Air and dirt cross from a floating brush housing into a removable dust box inside a robot vacuum, and this seal closes the gap between them. The housing rocks about a pivot, which is the datum: from 1.5° down to 7° up. Its outlet faces rearwards 69 mm behind the pivot and is 64 mm wide, from 2 to 18 mm above it, with 2 mm corners and a 2 mm wall. The box presents a curved face of 76.4 mm radius about the same pivot, 80 mm wide and reaching 32.6 mm above it; near and below pivot height the box's flat front carries on. Its opening is 64 mm wide, from 6 to 20 mm up. Suction reaches 5 kPa. The box is pulled straight back and pushed in again every few days, and the seal mustn't hold the housing off the floor. Production is 60,000 a year.

The seal has to slide on the box with hardly any force, so it is a thin flared lip in silicone, pressed in a mould. A foam block would drag and hold dirt.

Its root is a 3 mm deep collar, 0.2 mm smaller than the outlet all round, which is glued into it; a 1.2 mm step rests on the outlet's face. A press fit, 0.2 mm oversize, wouldn't hold the two 64 mm long sides: at 5 kPa, suction draws each inwards with 0.005 × 3 × 64 = 1 N on the collar alone, and soft silicone bent by 0.2 mm over that length pushes back with less than 0.1 N. It would also wipe adhesive off as the collar goes in. So the collar has room for adhesive, and both it and the step are glued to the ABS outlet all round with neutral-curing silicone adhesive, which holds about 1 MPa against the 0.005 MPa of the suction. The housing stands with its outlet up for a day while the adhesive cures. The lip thins from 2.2 mm at the root to about 1 mm and flares to some 76 × 28 mm. Its edge follows a 77.1 mm radius about the pivot, so it is squeezed by 0.7 mm on the curved face at every angle.

At 7° the edge rises by 9.4 mm, and at 1.5° down it sinks by 2 mm. The lip runs from 4.7 mm below the pivot to 23.3 mm above it, so it still surrounds the opening at both ends. Because it flares towards the box, suction presses it on.

The model, in CadQuery:

```python
"""Mouth seal. Its flared lip bends lightly, and ends on the arc of the box's seat: it presses alike, and all round the inlet, wherever the frame floats.
The origin is on the floor under the robot's centre, with y to the rear and z up; the pivot is at y = -48, z = 19."""

import math
import cadquery as cq

ROLLER_D = 38
ROLLER_Z = ROLLER_D / 2
FRAME_PIVOT_Y = -48
THROAT_X = 32
THROAT_Z = (21, 37)
THROAT_Y = 21
SEAT_R = 76.4
SEAT_X = 40
SEAL_LIP_Z = (14.3, 42.3)
SEAL_SQUEEZE = 0.7
BOX_Y = 28


def rect(x0, x1, z0, z1, r):
    return (
        cq.Sketch()
        .push([((x0 + x1) / 2, (z0 + z1) / 2)])
        .rect(x1 - x0, z1 - z0)
        .reset()
        .vertices()
        .fillet(r)
        .reset()
    )


def seat_drum(r):
    """A drum about the roller frame's pivot."""
    return cq.Workplane("ZY", origin=(0, FRAME_PIVOT_Y, ROLLER_Z)).circle(r).extrude(SEAT_X + 5, both=True)


def funnel(collar, root, mouth):
    """A straight collar, and a flare from the throat to the lip."""
    straight = cq.Workplane("XZ", origin=(0, THROAT_Y - 3, 0)).placeSketch(collar).extrude(-3)
    flared = (
        cq.Workplane("XZ", origin=(0, THROAT_Y, 0))
        .placeSketch(root, mouth.moved(cq.Location((0, 0, THROAT_Y - end))))
        .loft()
    )
    return straight.union(flared)


ring = lambda grow: rect(-THROAT_X - grow, THROAT_X + grow, THROAT_Z[0] - grow, THROAT_Z[1] + grow, 2 + grow)
r, lip, end = SEAT_R + SEAL_SQUEEZE, 1.2, BOX_Y + 2
lip_y = lambda z: FRAME_PIVOT_Y + math.sqrt(r**2 - (z - ROLLER_Z) ** 2)
low, high = (
    root + (z - root) * (end - THROAT_Y) / (lip_y(z) - THROAT_Y)
    for root, z in zip((THROAT_Z[0] - lip, THROAT_Z[1] + lip), SEAL_LIP_Z)
)
flare = lambda inset: rect(inset - THROAT_X - 7, THROAT_X + 7 - inset, low + inset, high - inset, 8 - inset)

seal = (
    funnel(ring(-0.2), ring(lip), flare(0))  # the collar, with room for the silicone adhesive that holds it and the step
    .cut(funnel(ring(-1), ring(-1), flare(1)))
    .intersect(seat_drum(r))
)

result = seal
```
